- The vertical moving member of a gantry. Datum: its axis at the lower end; x right, y to the rear, z up.
- Guide rails, 15 wide and 940 long, on both sides: seats at x ±25, centres y 0, z 45 to 985, M4 screws at 60 pitch. Parallel within 0.04 mm.
- Rack 19 x 19 x 975 on the front: x -22 to -3 with its teeth toward +x, seated at y -23, top at z 1,000; eight M6 at 125 pitch from z 962.5 down, at x -14; one 6 mm pin at z 56.5.
- End plates at z 0 and 1,005: M6 at x ±21.5, y ±18.5; at the lower one two 6 mm pins, x 6, y ±19.5.
- Stop blocks at both sides: M5 at y ±12, z 16.5.
- Hoses run from top to tool.
- Loads: 540 N sideways at the tool, 748 mm below the lowest guide; 1.43 kN along the rack.
- 300 a year.

A hollow extrusion in 6063-T6 gives the hoses their way and keeps the lifted mass low: the bare profile weighs about 4.6 kg. It is 56 x 50 outside with a 30 x 28 void.

Side load makes 540 × 748 = 404 N m, only about 21 MPa, but the bare section bends 2 mm at the tool. That sway is accepted in exchange for a light ram.

The back is faced, then rail and rack seats are routed in one set-up. Each rail lies against a shoulder, over a T-slot for a nut strip. The slot is wide enough to follow the extrusion's bow.

Behind the rack the wall is 9 mm, too thin for its M6 threads with their core holes, 13 mm in all. A rib in the void's corner makes it 16 mm there.

An 18 mm hole near the lower end lets hoses out in front. One more M5 thread a side takes a screw head that keeps the guide blocks from running off.

The part in CadQuery (millimetres):

```python
"""Ram."""

import cadquery as cq


def grid(xs, ys):
    return [(x, y) for y in ys for x in xs]


def both(value, about=0):
    return (about - value, about + value)


def row(count, pitch, about=0):
    return [about + pitch * (k - (count - 1) / 2) for k in range(count)]


M5 = (5, 0.8, 4.2)  # d, pitch, core
M6 = (6, 1, 5)
RUN_OUT = 2.5  # pitches of core hole under a blind thread
PIN_ROOM = 2
DOWEL_PRESS = 5.98
Z_GUIDE_WIDTH = 15
RACK_SCREW_PITCH, RACK_PIN_OFF = 125, 31
RACK_HOLE_BACK = 8
Z_RACK_SIDE, Z_RACK_SCREWS = 19, row(8, RACK_SCREW_PITCH, 475)

RAIL_ROOM = 1  # beside each rail, away from its shoulder
Z_RACK_BACK = -22  # from the ram's middle
RAM_W, RAM_D, RAM_L = 56, 50, 1005
RAM_SEAT_X, RAM_RACK_SEAT = 25, 2
RAM_SLOT = (6, 2, 12, 5, 1)  # mouth, lip, width, depth, relief: it follows the extrusion's bow, and leaves the screws room in the straight seat
RAM_VOID, RAM_RIB = (30, 28, 2), (-9, -7)  # the rib takes the rack's screws
Z_RACK_TOP = 1000
RACK_THREAD, Z_RACK_PIN = 10.5, 7
RAM_END_SCREWS, RAM_END_THREAD = grid(both(21.5), both(18.5)), 14
RAM_DOWELS, RAM_DOWEL_DEEP = grid([6], both(19.5)), 9
KEEPER_AT = (16, 52)  # a screw head behind each rail's foot keeps the blocks on while the slide hangs free
HOSE_HOLE, HOSE_AT, HOSE_DEEP = 18, (16, 31), 17
STOP_THREAD = 11
STOP_SCREWS = grid(both(12), [16.5])


def drilled(body, plane, points, diameter, depth):
    """Blind holes at points of a plane, against its normal."""
    return body.copyWorkplane(cq.Workplane(plane)).pushPoints(points).hole(diameter, depth)


def tapped(body, plane, points, thread, depth):
    """Blind tapped holes, each with its core hole below."""
    d, pitch, core = thread
    body = drilled(body, plane, points, d, depth)
    return drilled(body, plane, points, core, depth + RUN_OUT * pitch)


RAM_RAIL_LANE = (-Z_GUIDE_WIDTH / 2 - RAIL_ROOM, Z_GUIDE_WIDTH / 2)
RAM_RACK_LANE = (Z_RACK_BACK, Z_RACK_BACK + Z_RACK_SIDE + RAIL_ROOM)
RAM_RACK_Y = RAM_RACK_SEAT - RAM_D / 2
RAM_RACK_SCREWS = [(Z_RACK_BACK + RACK_HOLE_BACK, Z_RACK_TOP - u) for u in Z_RACK_SCREWS]
# Only the last hole takes a pin, so that steel and aluminium can grow apart.
RAM_RACK_PINS = [(Z_RACK_BACK + RACK_HOLE_BACK, Z_RACK_TOP - Z_RACK_SCREWS[-1] - RACK_PIN_OFF)]


def ram_extrusion():
    """The extrusion, with the seats of rails and rack."""
    body = cq.Workplane("XY").rect(RAM_W, RAM_D).extrude(RAM_L).edges("|Z and <Y").fillet(1)

    a, b, r = RAM_VOID[0] / 2, RAM_VOID[1] / 2, RAM_VOID[2]
    rib_x, rib_y = RAM_RIB
    corners = [(rib_x, -b), (a, -b), (a, b), (-a, b), (-a, rib_y), (rib_x, rib_y)]
    void = cq.Sketch().polygon([*corners, corners[0]]).vertices().fillet(r)
    body = body.cut(cq.Workplane("XY").placeSketch(void).extrude(RAM_L))

    rails = (
        cq.Workplane("XY")
        .pushPoints([(x, sum(RAM_RAIL_LANE) / 2) for x in both(RAM_W / 2)])
        .rect(RAM_W - 2 * RAM_SEAT_X, RAM_RAIL_LANE[1] - RAM_RAIL_LANE[0])
        .extrude(RAM_L)
    )
    body = body.cut(rails)

    # T-slots that sink from the rails' seats
    mouth, lip, width, depth, relief = RAM_SLOT
    mouths = (
        cq.Workplane("XY")
        .pushPoints([(x, 0) for x in both(RAM_SEAT_X)])
        .rect(2 * (lip + depth + relief), mouth)
        .extrude(RAM_L)
    )
    slots = (
        cq.Workplane("XY")
        .pushPoints([(x, 0) for x in both(RAM_SEAT_X - lip - depth / 2)])
        .rect(depth, width)
        .extrude(RAM_L)
        .edges("|Z")
        .fillet(0.4)
    )
    body = body.cut(mouths).cut(slots)

    rack = (
        cq.Workplane("XY")
        .center(sum(RAM_RACK_LANE) / 2, -RAM_D / 2)
        .rect(RAM_RACK_LANE[1] - RAM_RACK_LANE[0], 2 * RAM_RACK_SEAT)
        .extrude(RAM_L)
    )
    return body.cut(rack)


rack_seat = cq.Plane.named("XZ", origin=(0, RAM_RACK_Y, 0))
front = cq.Plane.named("XZ", origin=(0, -RAM_D / 2, 0))
bottom = cq.Plane(origin=(0, 0, 0), xDir=(1, 0, 0), normal=(0, 0, -1))
top = cq.Plane.named("XY", origin=(0, 0, RAM_L))

ram = ram_extrusion()
ram = tapped(ram, rack_seat, RAM_RACK_SCREWS, M6, RACK_THREAD)
ram = drilled(ram, rack_seat, RAM_RACK_PINS, DOWEL_PRESS, Z_RACK_PIN + PIN_ROOM)
ram = drilled(ram, front, [HOSE_AT], HOSE_HOLE, HOSE_DEEP)
for s in (-1, 1):
    side = cq.Plane(origin=(s * RAM_W / 2, 0, 0), xDir=(0, 1, 0), normal=(s, 0, 0))
    ram = tapped(ram, side, [(y, s * z) for y, z in (*STOP_SCREWS, KEEPER_AT)], M5, STOP_THREAD)
for end in (bottom, top):
    ram = tapped(ram, end, RAM_END_SCREWS, M6, RAM_END_THREAD)
ram = drilled(ram, bottom, RAM_DOWELS, DOWEL_PRESS, RAM_DOWEL_DEEP + PIN_ROOM)

result = ram
```
